Hold a user's M8 x 1 proximity switch on the end of a gripper, so that it can be slid to its sensing distance and locked there. The mounting pad is flat, 20 mm wide and 16 mm high, with a shoulder of the body across its upper edge. The switch stands upright, parallel to the pad, its axis 5.25 mm off the pad's face and on its centre line, and looks up through a window in the shoulder. Measured from the pad's centre, M3 threads 6.5 mm deep lie at −6.6 mm across and ±3.8 mm up, and at +6.6 mm across and 0 up. Loads are a cable's tug and the robot's jolts, at 5 to 90 °C. 1,500 a year.

The switch's thread must be gripped without damage, so the clamp is a slit block in PA6-GF30, which is springy enough to close on it.

The block is 16 mm high to fill the pad below the shoulder, 21.5 mm wide and 11.5 mm thick. Its 8 mm bore leaves 1.25 mm of wall toward the pad and 2.25 mm outside. A 1 mm slit runs from the bore to one side.

The two screws on the solid side fix the block to the pad. The third crosses the slit and draws it shut, so loosening that one frees the switch while the clamp stays in place. Heads are sunk 3 mm, so M3 x 14 screws reach 5.5 mm into the pad and end flush outside.

The block is moulded, parted at the pad's face, with 0.6° of draft on its sides and screw holes. One slide forms both bore and slit. Outer edges are rounded by 1 mm.

CAD program (build123d, mm):

```python
"""Sensor clamp."""

from math import radians, tan
from build123d import *

WAIST, SHOULDER_Z = 100, 56                         # the body's length between robot face and shoulders
PAD_PROUD = 3
PAD_Z = 40
PAD_X = WAIST / 2 + PAD_PROUD
WINDOW, WINDOW_X = 8.5, 54                          # an M8 proximity switch looks through the shoulder at the jaw
SWITCH_X = WINDOW_X + WINDOW / 2
CLAMP_THICK, CLAMP_WIDTH, CLAMP_R, CLAMP_DRAFT = 11.5, 21.5, 1, 0.6
CLAMP_HEIGHT = SHOULDER_Z - PAD_Z
CLAMP_BORE, CLAMP_SLIT = 8, 1
CLAMP_SCREW_Y, CLAMP_SCREW_PITCH = 6.6, 7.6
CLAMP_FIXINGS = [*[(-CLAMP_SCREW_Y, s * CLAMP_SCREW_PITCH / 2) for s in (-1, 1)], (CLAMP_SCREW_Y, 0)]   # the third draws the slit shut
CLAMP_HOLE = 3.2
CLAMP_HEAD_BORE = 5.7
CLAMP_HEAD_DEPTH = 3
HANG = (Align.CENTER, Align.CENTER, Align.MAX)


def from_jaws(z, points):
    return Locations(*[Plane((x, y, z), z_dir=(0, 0, 1)) for x, y in points])


def clamp_bore(reach):
    """The switch's bore and the slit, along X."""
    with BuildPart() as p:
        with BuildSketch(Plane.YZ):
            with Locations((0, SWITCH_X - PAD_X)):
                Circle(CLAMP_BORE / 2)
                Rectangle(CLAMP_WIDTH / 2 + 1, CLAMP_SLIT, align=(Align.MIN, Align.CENTER))
        extrude(amount=reach, both=True)
    return p.part


def clamp_blank():
    """Origin: the middle of the face that lies on the pad; Z looks away from it, and the switch lies along X."""
    with BuildPart() as p:
        with BuildSketch():
            Rectangle(CLAMP_HEIGHT, CLAMP_WIDTH)
        extrude(amount=CLAMP_THICK, taper=CLAMP_DRAFT)
        fillet(p.edges().group_by(Axis.Z)[1] + p.edges().group_by(Axis.Z)[2], CLAMP_R)
    return p.part


blank, bore = clamp_blank(), clamp_bore(CLAMP_HEIGHT)
with BuildPart() as p:
    add(blank)
    add(bore, mode=Mode.SUBTRACT)
    with from_jaws(CLAMP_THICK, [(z, y) for y, z in CLAMP_FIXINGS]):
        for d, depth in ((CLAMP_HEAD_BORE, CLAMP_HEAD_DEPTH), (CLAMP_HOLE, CLAMP_THICK)):
            Cone(d / 2, d / 2 + depth * tan(radians(CLAMP_DRAFT)), depth, align=HANG, mode=Mode.SUBTRACT)

result = p.part
```
